This part closes the hull of a submersible inspection crawler and carries its camera dome, battery and lifting handle; 100 are needed a year. Measured from the middle of the hull's top bow edge (y aft, z up), the rim is 186 mm wide and 350 long with a 74 mm bow face and facets back to y 42, its mouth lies 7 mm inside the flanks and 12 inside the ends, and twelve M3 holes stand at x ±44.5, y 10, at x ±89.5, y 84, 152, 220 and 306, and at x ±47, y 346.5. The 110 mm dome, with a flange 121 across and 3 thick, is centred at y 86, z 41 and clamped from below by a ring with six M3 screws on 129; the battery case (120 x 138, 43.5 deep, with a 3 mm rib in front) hangs at y 258.5 from a flange at z 25, is held by M4 thumb screws at x ±68, y 222.5 and 310.5, and mates with a keyed M20 plug seated at y 238.5, z -21; and the handle's feet, 12 mm wide and 6 thick, are each held by one M4 screw from the side at z 9 and pull up with 350 N each at x ±93, y 168.

Dome seat, battery well and hull seal must all stay watertight, so I make them one piece, milled from 6061. Nothing is welded or bonded that could leak.

An 8 mm spigot enters the hull's mouth with 0.1 mm of play. Its groove leaves 2.1 mm for a 2.65 mm cord, a squeeze of 21 %. The seal works radially, so the M3 screws needn't squeeze the cord; they hold the lid down and carry the hull when it hangs on the handle. Two tapped holes at the stern take screws that jack the greased seal out.

The edge is 16 mm thick, but the underside is hollowed to a 2.5 mm skin. Full metal stays round the handle's screws and the thumb screws. The thumb screws' holes are tapped M6 x 0.75 for steel inserts, since they are undone at every battery change.

The well has 2 mm walls and 0.5 mm of play round the case, and follows its rib, so the battery goes in one way only. A collar 158 mm across surrounds the dome and blends into the deck.

The model, in FreeCAD:

```python
"""Lid."""

import math

import FreeCAD as App
import Part
from FreeCAD import Vector

SIDES = (-1, 1)  # right, left
HULL_HALF, HULL_L, BOW_HALF, FACET_Y = 93, 350, 37, 42
FACET = math.degrees(math.atan2(FACET_Y, HULL_HALF - BOW_HALF))
SIDE_WALL, END_WALL, POCKET_R = 7, 12, 10
LID_T, LID_SKIN, LID_SPIGOT, LID_PLAY = 16, 2.5, 8, 0.1
LID_GLAND = 2.1
LID_GROOVE = 3.6
LID_RING_Z = -4
NOTCH_W, NOTCH_Z, LID_SCREW_IN = 6.6, 4, 3.5
LID_SCREW_Y, LID_SCREW_FACET, LID_SCREW_STERN = (84, 152, 220, 306), 12, 47
LID_JACK_X, LID_RIM = 80, 4
DOME_Y, DOME_R, DOME_WALL = 86, 55, 3
COLLAR_R, COLLAR_Z, COLLAR_CHAMFER, COLLAR_BLEND = 79, 41, 10, 9.5
DOME_FLANGE_R = 60.5
DOME_SEAT_Z = 29
DOME_ROOM_R = 68
DOME_PCD = 129
HANDLE_Y = 168
HANDLE_W = 12
HANDLE_TAB, HANDLE_TAB_Z, HANDLE_SCREW_Z = 6, 2.5, 9
PANEL_PLAY = 0.3
KEY_FLAT = 0.8
COAMING_FRONT, COAMING_LIP, COAMING_Z = 180, 4, 25
BATTERY_Y = 258.5
BATTERY_W = 150
BATTERY_L = 148
BATTERY_FLANGE = 7
CASE_W = 120
CASE_L = 138
CASE_R = 8.5
WELL_Z = -21
WELL_WALL = 2
WELL_PLAY = 0.5
KEY_RIB = 3
KEY_RIB_R = 10
DECK_PLUG_Y = -20
DECK_PLUG_D = 20
THUMB_INSERT_D, THUMB_INSERT_L, THUMB_INSERT_PITCH, THUMB_BOSS_Z, THUMB_BOSS_W = 6, 8, 0.75, 8.5, 12
THUMB_SCREWS = [(x, y) for x in (-68, 68) for y in (-36, 52)]
EDGE_BREAK = 0.6
PITCH = {2: 0.4, 2.5: 0.45, 3: 0.5, 4: 0.7, 5: 0.8, 6: 1}
CLEARANCE = {2.5: 2.9, 3: 3.4, 4: 4.5, 5: 5.5}
UP = Vector(0, 0, 1)


def polar(radius, angle):
    return Vector(radius * math.cos(math.radians(angle)), radius * math.sin(math.radians(angle)), 0)


def bolt_circle(pcd, count, start=0):
    return [polar(pcd / 2, start + 360 * k / count) for k in range(count)]


def arc(a, b, c):
    return Part.Arc(a, b, c).toShape()


def line(a, b):
    return Part.LineSegment(a, b).toShape()


def slab(edges, z0, z1):
    """A closed outline drawn at z = 0, extruded from z0 to z1."""
    return Part.Face(Part.Wire(edges)).extrude(Vector(0, 0, z1 - z0)).translated(Vector(0, 0, z0))


def uprights(solid):
    """The vertical edges of a slab."""
    return [e for e in solid.Edges if e.BoundBox.ZLength > 0.1]


def spots(z, points, back=False):
    """Places (point, normal) on a level face, with the normal up, or down if they are reached from the back."""
    return [(Vector(p[0], p[1], z), Vector(0, 0, -1 if back else 1)) for p in points]


def sideways(side, x, points):
    """Places (y, z) on a face that looks to that side."""
    return [(Vector(side * x, y, z), Vector(side, 0, 0)) for y, z in points]


def stern(x, z):
    return Vector(x, HULL_L, z), Vector(0, 1, 0)


def facet(side, along, z):
    d = polar(1, FACET)
    return Vector(side * (BOW_HALF + along * d.x), along * d.y, z), Vector(side * d.y, -d.x, 0)


LID_NOTCHES = [p for s in SIDES for p in (facet(s, LID_SCREW_FACET, 0), *sideways(s, HULL_HALF, [(y, 0) for y in LID_SCREW_Y]),
                                         stern(s * LID_SCREW_STERN, 0))]
JACK_NOTCHES = [stern(s * LID_JACK_X, 0) for s in SIDES]
LID_SCREWS, LID_JACKS = ([p - n * LID_SCREW_IN for p, n in notches] for notches in (LID_NOTCHES, JACK_NOTCHES))


def drilling(place, d, depth, thread=0, thread_depth=0):
    """A drilled hole; it goes in against the normal of its place."""
    bore = thread or d
    corners = [(0, 0.2), (bore / 2, 0.2)]
    if thread:
        corners += [(thread / 2, -thread_depth), (d / 2, -thread_depth)]
    corners += [(d / 2, -depth), (0, -depth - 0.3 * d), (0, 0.2)]
    section = Part.Face(Part.makePolygon([Vector(r, 0, z) for r, z in corners]))
    hole = section.revolve(Vector(0, 0, 0), UP, 360)
    point, normal = place
    hole.Placement = App.Placement(point, App.Rotation(UP, normal))
    return hole


def clearance(places, size, depth):
    return [drilling(p, CLEARANCE[size], depth) for p in places]


def tapped(places, size, length, pitch=None):
    """Threaded two pitches past that length, and drilled two more."""
    pitch = pitch or PITCH[size]
    return [drilling(p, size - pitch, length + 4 * pitch, size, length + 2 * pitch) for p in places]


def flatted(radius, flat, corner, z0, z1):
    """A disc with a flat on its +y side, so far from the centre, and rounded corners."""
    x, y = math.sqrt((radius - corner) ** 2 - (flat - corner) ** 2), flat - corner
    angle = math.degrees(math.atan2(y, x))
    end = polar(radius, angle)
    middle = Vector(x, y, 0) + polar(corner, (angle + 90) / 2)
    a, b = Vector(-x, flat, 0), Vector(x, flat, 0)
    left_end, left_middle = Vector(-end.x, end.y, 0), Vector(-middle.x, middle.y, 0)
    return slab([line(a, b), arc(b, middle, end), arc(end, Vector(0, -radius, 0), left_end), arc(left_end, left_middle, a)], z0, z1)


def rounded_box(width, length, radius, x, y, z0, z1):
    """A box centred on (x, y) with round upright edges."""
    box = Part.makeBox(width, length, z1 - z0, Vector(x - width / 2, y - length / 2, z0))
    return box.makeFillet(radius, uprights(box))


def plan_corners(half, wall, rear):
    """Corners of the hull's plan on the +x side, with the three bow faces set in by wall."""
    x = BOW_HALF - wall * math.tan(math.radians(FACET / 2))
    return [(x, wall), (half, wall + (half - x) * math.tan(math.radians(FACET))), (half, rear)]


def plan(corners, radii, z0, z1):
    """A slab with a symmetric outline from its corners on the +x side."""
    points = [Vector(x, y, 0) for x, y in (*corners, *((-x, y) for x, y in reversed(corners)))]
    solid = slab(Part.makePolygon(points + points[:1]).Edges, z0, z1)
    for (x, y), radius in zip(corners, radii):
        edges = [e for e in uprights(solid)
                 if abs(abs(e.CenterOfMass.x) - x) < 0.001 and abs(e.CenterOfMass.y - y) < 0.001]
        solid = solid.makeFillet(radius, edges)
    return solid


def deck(z0, z1):
    return plan(plan_corners(HULL_HALF, 0, HULL_L), (5, 12, 4), z0, z1)


def opening(z0, z1, inset=0):
    """The hull's mouth, or a line so far inside it."""
    return plan(plan_corners(HULL_HALF - SIDE_WALL - inset, END_WALL + inset, HULL_L - END_WALL - inset),
                [max(POCKET_R - inset, 6.5)] * 3, z0, z1)


def keyed_battery(z0, z1, grow=0):
    """The battery case's outside, or a line so far outside it, with the rib on its front wall"""
    case = rounded_box(CASE_W + 2 * grow, CASE_L + 2 * grow, CASE_R + grow, 0, BATTERY_Y, z0, z1)
    rib = Part.makeCylinder(KEY_RIB_R + grow, z1 - z0, Vector(0, BATTERY_Y - CASE_L / 2 - KEY_RIB + KEY_RIB_R, z0))
    case = case.fuse(rib).removeSplitter()
    return case.makeFillet(KEY_RIB_R + 1 - grow, [e for e in uprights(case) if abs(e.CenterOfMass.x) < 2 * KEY_RIB_R])


def deck_plug_hole(z0, z1):
    """The hole for a stem with a flat that clocks it."""
    radius = (DECK_PLUG_D + PANEL_PLAY) / 2
    return flatted(radius, radius - KEY_FLAT, 3.2, z0, z1).translated(Vector(0, BATTERY_Y + DECK_PLUG_Y, 0))


HANDLE_SEATS = [p for s in SIDES for p in sideways(s, HULL_HALF, [(HANDLE_Y, HANDLE_SCREW_Z)])]
THUMB_INSERTS = spots(COAMING_Z, [(x, BATTERY_Y + y) for x, y in THUMB_SCREWS])
LID_TOP_HOLES = tapped(THUMB_INSERTS, THUMB_INSERT_D, THUMB_INSERT_L, THUMB_INSERT_PITCH)
LID_JIG_HOLES = (tapped([(p - n * HANDLE_TAB, n) for p, n in HANDLE_SEATS], 4, 6)
                 + tapped(spots(DOME_SEAT_Z, [p + Vector(0, DOME_Y, 0) for p in bolt_circle(DOME_PCD, 6)], back=True), 3, 5))
LID_RIM_HOLES = clearance(spots(0, LID_SCREWS, back=True), 3, NOTCH_Z + 0.5) + tapped(spots(0, LID_JACKS, back=True), 3, NOTCH_Z)
LIP_Z = COAMING_Z + BATTERY_FLANGE - 0.3
DOME_SEATS = {"ring seat": (2 * DOME_ROOM_R, DOME_SEAT_Z), "flange seat": (2 * DOME_FLANGE_R + 0.6, DOME_SEAT_Z + DOME_WALL),
              "seal seat": (2 * (DOME_R + LID_GROOVE), DOME_SEAT_Z + DOME_WALL + LID_GLAND), "bore": (2 * DOME_R + 0.6, COLLAR_Z + 0.5)}
COLLAR_ROOM_Z = 28


def coaming(z0, z1):
    return plan([(BATTERY_W / 2, COAMING_FRONT), (BATTERY_W / 2, BATTERY_Y + BATTERY_L / 2)], (1.5, 3), z0, z1)


def lip(z0, z1):
    return plan([(BATTERY_W / 2, COAMING_FRONT), (BATTERY_W / 2, COAMING_FRONT + COAMING_LIP)], (1.5, 1.5), z0, z1)


def lid_hollow(z0, z1, bosses=()):
    """The hollow underside, round the battery well and the bosses for the handle and, higher up, the thumb screws"""
    well = WELL_PLAY + WELL_WALL
    height = z1 - z0

    def spot(edge):
        return round(edge.CenterOfMass.x, 3), round(edge.CenterOfMass.y, 3)

    hollow = opening(z0, z1, LID_RIM).cut(keyed_battery(z0, z1, well))
    smooth = {spot(e) for e in uprights(hollow)}
    hollow = hollow.cut(Part.makeBox(CASE_W + 2 * well, HULL_L, height, Vector(-CASE_W / 2 - well, BATTERY_Y, z0)))
    for s in SIDES:
        centre = Vector(s * (HULL_HALF + 2), HANDLE_Y, z0)
        hollow = hollow.cut(Part.makeCylinder(20, height, centre).rotated(centre, UP, 90 - 90 * s))
    for y in bosses:
        hollow = hollow.cut(Part.makeBox(2 * HULL_HALF, THUMB_BOSS_W, height,
                                         Vector(-HULL_HALF, BATTERY_Y + y - THUMB_BOSS_W / 2, z0)))
    hollow = hollow.removeSplitter()
    return [s.makeFillet(6.5, [e for e in uprights(s) if spot(e) not in smooth]) for s in hollow.Solids]


THUMB_ROWS = sorted({y for _, y in THUMB_SCREWS})
COAMING_ROOM_Z, COLLAR_CELL_Z = COAMING_Z - LID_SKIN, 35.5


def coaming_rooms(z0, z1):
    """They lighten the coaming between the thumb screws"""
    (front, rear), inner, outer = THUMB_ROWS, CASE_W / 2 + WELL_PLAY + WELL_WALL, BATTERY_W / 2 - WELL_WALL
    return [rounded_box(outer - inner, rear - front - THUMB_BOSS_W - 6, 4.5,
                        s * (inner + outer) / 2, BATTERY_Y + (front + rear) / 2, z0, z1) for s in SIDES]


def collar_cells(z0, z1):
    """They lighten the collar between the dome's screws, except over the bow's spigot"""
    track, start, end, half = DOME_FLANGE_R + 6.3, -49, -49 + 38, 8.8 / 2
    middle = (start + end) / 2
    inner, outer = track - half, track + half
    cell = slab([arc(polar(outer, start), polar(outer, middle), polar(outer, end)),
                 arc(polar(outer, end), polar(track, end) + polar(half, end + 90), polar(inner, end)),
                 arc(polar(inner, end), polar(inner, middle), polar(inner, start)),
                 arc(polar(inner, start), polar(track, start) + polar(half, start - 90), polar(outer, start))], z0, z1)
    return [cell.rotated(Vector(0, 0, 0), UP, 60 * k).translated(Vector(0, DOME_Y, 0)) for k in range(5)]


def collar_room(z0, z1):
    """The hollow inside the collar, flattened behind the bow's spigot"""
    room = flatted(COLLAR_R - 5.5, DOME_Y - (END_WALL + LID_RIM + 0.5), POCKET_R, z0, z1)
    return room.rotated(Vector(0, 0, 0), UP, 180).translated(Vector(0, DOME_Y, 0))


def lid_notches(z0, z1):
    r = NOTCH_W / 2
    a, b, c, d = Vector(0, r, 0), Vector(0, -r, 0), Vector(NOTCH_W, -r, 0), Vector(NOTCH_W, r, 0)
    notch = slab([arc(a, Vector(-r, 0, 0), b), line(b, c), line(c, d), line(d, a)], z0, z1)
    return [notch.rotated(Vector(0, 0, 0), UP, math.degrees(math.atan2(n.y, n.x))).translated(p)
            for p, (_, n) in zip(LID_SCREWS + LID_JACKS, LID_NOTCHES + JACK_NOTCHES)]


def handle_seats(z0, z1):
    return [rounded_box(4 * HANDLE_TAB, HANDLE_W + 0.4, 2.6, s * (HULL_HALF + HANDLE_TAB), HANDLE_Y, z0, z1) for s in SIDES]


# dome collar
corners = [Vector(0, DOME_Y + r, z) for r, z in (
    (COLLAR_R + COLLAR_BLEND, LID_T), (0, LID_T), (0, COLLAR_Z), (COLLAR_R - COLLAR_CHAMFER, COLLAR_Z),
    (COLLAR_R, COLLAR_Z - COLLAR_CHAMFER), (COLLAR_R, LID_T + COLLAR_BLEND))]
sag = COLLAR_BLEND * (1 - math.sqrt(0.5))
blend = arc(corners[-1], Vector(0, DOME_Y + COLLAR_R + sag, LID_T + sag), corners[0])
section = Part.Face(Part.Wire(Part.makePolygon(corners).Edges + [blend]))
lid = section.revolve(Vector(0, DOME_Y, 0), UP, 360)
lid = lid.common(deck(0, COLLAR_Z))
lid = lid.fuse(deck(0, LID_T)).removeSplitter()
lid = lid.fuse(coaming(LID_T, COAMING_Z))
lid = lid.fuse(lip(COAMING_Z, LIP_Z))

# Spigot with the seal's groove
spigot = opening(-LID_SPIGOT, 0, LID_PLAY)
spigot = spigot.makeChamfer(EDGE_BREAK, [e for e in spigot.Edges if e.BoundBox.ZMax < -LID_SPIGOT + 0.01])
groove = (LID_RING_Z - LID_GROOVE / 2, LID_RING_Z + LID_GROOVE / 2)
spigot = spigot.cut(opening(*groove).cut(opening(*groove, LID_GLAND)))
lid = lid.fuse(spigot).removeSplitter()
lid = lid.cut(lid_hollow(-LID_SPIGOT, THUMB_BOSS_Z))
lid = lid.cut(lid_hollow(THUMB_BOSS_Z, LID_T - LID_SKIN, THUMB_ROWS))
lid = lid.cut(coaming_rooms(LID_T - LID_SKIN, COAMING_ROOM_Z))
lid = lid.cut(collar_room(0, COLLAR_ROOM_Z))
for diameter, depth in DOME_SEATS.values():
    lid = lid.cut(Part.makeCylinder(diameter / 2, depth, Vector(0, DOME_Y, 0)))
lid = lid.cut(collar_cells(0, COLLAR_CELL_Z)).removeSplitter()

# Battery well
lid = lid.fuse(keyed_battery(WELL_Z - WELL_WALL, 0, WELL_PLAY + WELL_WALL)).removeSplitter()
lid = lid.cut(keyed_battery(WELL_Z, COAMING_Z, WELL_PLAY))
lid = lid.cut(deck_plug_hole(WELL_Z - WELL_WALL, WELL_Z))
lid = lid.cut(lid_notches(NOTCH_Z, COAMING_Z))
lid = lid.cut(handle_seats(HANDLE_TAB_Z, LID_T))
lid = lid.cut(LID_RIM_HOLES + LID_TOP_HOLES + LID_JIG_HOLES)

result = lid.removeSplitter()
Part.show(result)
```
